We need a ring to go between a screw's head and a tap lever, 300 a year.

Take the lever's top face as datum. The lever has a square hole of 12.1 mm, 17.1 mm across its corners, in an eye 20 mm wide, whose edges are rounded by 1 mm. The plug's square fills the hole but stops 0.5 mm below the datum. The screw is a stock ISO 4017 M8 x 20, with a hexagon head 13 mm across flats. It goes into a thread in the plug, 16 mm deep from the plug's end, and must neither bottom nor hold by less than 12 mm.

The head alone would barely cover the square hole. The ring must press the lever down evenly. It carries no torque, but it is washed every day and handled with wet fingers.

The diameter follows from the hole. At 20 mm, with 0.5 mm chamfers, the ring bears out to 19 mm toward the hole's corners and so spans their 17.1 mm, which the 13 mm head can't. Straight across the eye it bears on the 18 mm that the rounded edges leave flat.

Its height sets the screw's grip. At 6.5 mm, 20 − 6.5 − 0.5 = 13 mm of the screw enters the plug. That is over 12 mm of hold, with 3 mm of thread to spare before it bottoms.

The bore is 8.5 mm, a stock drill that clears M8. Stainless steel 303 turns freely and stands daily washing. The ring is turned, drilled and parted from bar, then faced to length. Both ends are chamfered alike, so it can go on either way up and leaves no sharp edge for fingers.

The part in FreeCAD (millimetres):

```python
"""Spacer."""

import FreeCAD as App
import Part
from FreeCAD import Vector

SPACER_BORE = 8.5
SPACER_D, SPACER_H, BREAK = 20, 6.5, 0.5

body = Part.makeCylinder(SPACER_D / 2, SPACER_H)
rims = [e for e in body.Edges if isinstance(e.Curve, Part.Circle)]
body = body.makeChamfer(BREAK, rims)

bore = Part.makeCylinder(SPACER_BORE / 2, SPACER_H + 2, Vector(0, 0, -1))
result = body.cut(bore)
Part.show(result)
```
